This part closes a 280 mm opening in a vacuum plenum's wall and carries a wafer chuck's air cylinder, axis level. Distances run rearward from the wall's outer face.

- Wall: twelve 5/16 inch bolts on a 323.85 mm circle.
- Cylinder: its plate seats at 63.5 mm, on six 1/4-20 bolts at x ±84.15, y 0 and ±52.05 mm. Its 79.34 mm boss enters 15.9 mm and must be centred. It pulls rearward with up to 10.5 kN.
- Bellows: its flange, 144.6 mm across, seats at 49.5 mm, with six M5 screws on a 94 mm circle inside its O-ring.
- Cup: 269 mm in diameter, draws back to 21.5 mm.
- Water: a 9.5 mm pipe, laid in from the rear under the cylinder's plate, cools the bellows' seal.
- Brackets: the rear face takes them on two M6 screws at x ±47, y 119.5 mm and four M4 screws at x ±25, y ±89 mm. It also takes a 3 mm pin at x -48, y -82 mm. Y points toward the cylinder's air ports; seen from the rear with y up, x points left.

Inside is vacuum at 1e-7 mbar, leak tested with helium and baked at 120 °C. The other parts weigh 29 kg and the unit may weigh 40 kg. We build 60 a year.

Wall, bellows and cylinder must share one axis, so the housing is turned, with seal groove and bore cut in one chucking, then milled and drilled. In 6061-T6 it weighs 4.7 kg. Stainless would add 9 kg and take the unit past 40 kg.

The 277 mm bore clears the cup by 4 mm a side and leaves an 8 mm wall in the 293 mm body. With the axis level, an O-ring could drop out of a plain groove. The rim's groove is therefore a dovetail, with a 4.8 mm mouth for a 5.3 mm cord. Two shallow radial notches let helium reach that ring.

The cylinder's boss has 0.06 mm of play in its 79.4 mm hole, which centres it. The bellows' screws enter from the back, in air, with their heads sunk 6 mm so that the cylinder's plate lies flat. The water groove is 10 mm deep and leaves 4 mm of metal under the bellows' recess. The cylinder's six tapped holes stop 7.5 mm short of the vacuum side.

The model, in build123d:

```python
"""Housing. Bolts to the plenum wall; the cup draws back into it.

Z is 0 at the rear face, 63.5 mm behind the wall's outer face, and runs forward to the wall.
"""

from math import cos, radians, sin, tan
from build123d import *

EDGE = 0.5
M5_CLEAR = 5.5
M5_HEAD = 9.5
DOVETAIL_MOUTH, DOVETAIL_ANGLE = 0.9, 30  # the mouth as a share of the cord, and the flanks' lean
TIE_PITCH = 104.1
BOLT_D = 6.35
BOLT_SPAN = 168.3
BOSS_HOLE = 79.4
BODY_D, BODY_H, RIM_D, RIM_T, RIM_FILLET, BODY_EDGE = 293, 50.8, 338, 12.7, 3, 1
RIM_CIRCLE, RIM_HOLE, RIM_HOLES = 323.85, 8.7, 12  # the plenum wall's 5/16 bolts on 12.75 inch
HOUSING_H = BODY_H + RIM_T
HOUSING_BORE, FLOOR_T, WELL_D, WELL_Z = 277, 21, 150, 14
RIM_SEAL_D, RIM_CORD, RIM_SEAL_DEPTH = 290, 5.3, 4.2
RIM_NOTCH_W, RIM_NOTCH_DEPTH, RIM_NOTCH_ANGLES = 3, 2, (10, 190)  # lead helium to the seal in a leak test
BOLT_DEPTH, BRACKET_DEPTH, SCREW_SUNK = 13.5, 9, 6
STEP_AT = [(x * BOLT_SPAN / 2, y * TIE_PITCH / 2) for x in (1, -1) for y in (1, -1)]
MIDDLE_AT = [(x * BOLT_SPAN / 2, 0) for x in (1, -1)]
M6_BRACKET_AT = [(x * 47, 119.5) for x in (1, -1)]
M4_BRACKET_AT = [(x * 25, y * 89) for x in (1, -1) for y in (1, -1)]
PIN_HOLE_AT, PIN_HOLE_D, PIN_HOLE_DEPTH = (-48, -82), 3, 6
LOOP_LEG_X = 16
LOOP_LEG_Y = -80.5
LOOP_SIDE_X, LOOP_TOP_Y, LOOP_SLANT, LOOP_R, LOOP_GROOVE_W = 68, 62, 30, 19, 10
LOOP_WELL_D, LOOP_WELL_DEPTH = 12, 10.5  # where the legs rise
FLANGE_CIRCLE = 94
FLANGE_SCREWS = 6


def polar(r, angle):
    return r * cos(radians(angle)), r * sin(radians(angle))


def circle_of(d, count, start=0):
    return [polar(d / 2, start + 360 * k / count) for k in range(count)]


def dovetail(bore, cord, depth, z):
    """Corners (diameter, z) of a groove in the face at z that keeps its O-ring."""
    flare = 2 * depth * tan(radians(DOVETAIL_ANGLE))
    return [(bore + cord + side * (DOVETAIL_MOUTH * cord + flare * deep), z - depth * deep) for side, deep in ((-1, 0), (-1, 1), (1, 1), (1, 0))]


RIM_GROOVE = dovetail(RIM_SEAL_D, RIM_CORD, RIM_SEAL_DEPTH, HOUSING_H)


def section(*steps):
    """Half section of a round piece, from its corners (diameter, z)."""
    return Face(Wire.make_polygon([(d / 2, 0, z) for d, z in steps]))


def rims(piece, *corners):
    """The round edges at these (diameter, z)."""
    return [e for e in piece.edges().filter_by(GeomType.CIRCLE) if any((e.arc_center - Vector(0, 0, z)).length + abs(2 * e.radius - d) < 0.001 for d, z in corners)]


def holes(places, d, z, depth):
    """Holes from z, upward for a positive depth."""
    with Locations(*[(x, y, z + depth / 2) for x, y in places]):
        Cylinder(d / 2, abs(depth), mode=Mode.SUBTRACT)


def loop_corners(z):
    half = [(LOOP_LEG_X, LOOP_LEG_Y, z), (LOOP_SIDE_X, LOOP_LEG_Y + (LOOP_SIDE_X - LOOP_LEG_X) * tan(radians(LOOP_SLANT)), z), (LOOP_SIDE_X, LOOP_TOP_Y, z)]
    return half + [(-x, y, z) for x, y, z in reversed(half)]


with BuildPart() as housing:
    revolve(section((BOSS_HOLE, 0), (BODY_D, 0), (BODY_D, BODY_H), (RIM_D, BODY_H), (RIM_D, HOUSING_H), (HOUSING_BORE, HOUSING_H),
                    (HOUSING_BORE, FLOOR_T), (WELL_D, FLOOR_T), (WELL_D, WELL_Z), (BOSS_HOLE, WELL_Z)))
    fillet(rims(housing, (BODY_D, BODY_H), (HOUSING_BORE, FLOOR_T)), RIM_FILLET)
    chamfer(rims(housing, (BODY_D, 0)), BODY_EDGE)
    chamfer(rims(housing, (BOSS_HOLE, 0), (RIM_D, BODY_H), (RIM_D, HOUSING_H), (HOUSING_BORE, HOUSING_H)), EDGE)
    revolve(section(*RIM_GROOVE), mode=Mode.SUBTRACT)
    with BuildSketch(Plane.XY.offset(HOUSING_H)):
        with PolarLocations(RIM_D / 2, len(RIM_NOTCH_ANGLES), RIM_NOTCH_ANGLES[0]):
            Rectangle(RIM_D - RIM_SEAL_D - RIM_CORD, RIM_NOTCH_W)
    extrude(amount=-RIM_NOTCH_DEPTH, mode=Mode.SUBTRACT)
    holes(circle_of(RIM_CIRCLE, RIM_HOLES), RIM_HOLE, BODY_H, RIM_T)
    holes(STEP_AT + MIDDLE_AT, BOLT_D, 0, BOLT_DEPTH)
    holes(M6_BRACKET_AT, 6, 0, BRACKET_DEPTH)
    holes(M4_BRACKET_AT, 4, 0, BRACKET_DEPTH)
    holes([PIN_HOLE_AT], PIN_HOLE_D, 0, PIN_HOLE_DEPTH)
    holes(circle_of(FLANGE_CIRCLE, FLANGE_SCREWS), M5_CLEAR, 0, WELL_Z)
    holes(circle_of(FLANGE_CIRCLE, FLANGE_SCREWS), M5_HEAD, 0, SCREW_SUNK)
    corners = loop_corners(LOOP_GROOVE_W / 2)
    with BuildLine() as groove:
        FilletPolyline(corners, radius=LOOP_R)
    with BuildSketch(Plane(corners[0], x_dir=(0, 0, -1), z_dir=groove.wire() % 0)):
        Circle(LOOP_GROOVE_W / 2)
        Rectangle(LOOP_GROOVE_W, LOOP_GROOVE_W, align=(Align.MIN, Align.CENTER))
    sweep(path=groove.wire(), mode=Mode.SUBTRACT)
    holes([corners[0][:2], corners[-1][:2]], LOOP_WELL_D, 0, LOOP_WELL_DEPTH)

result = housing.part
```
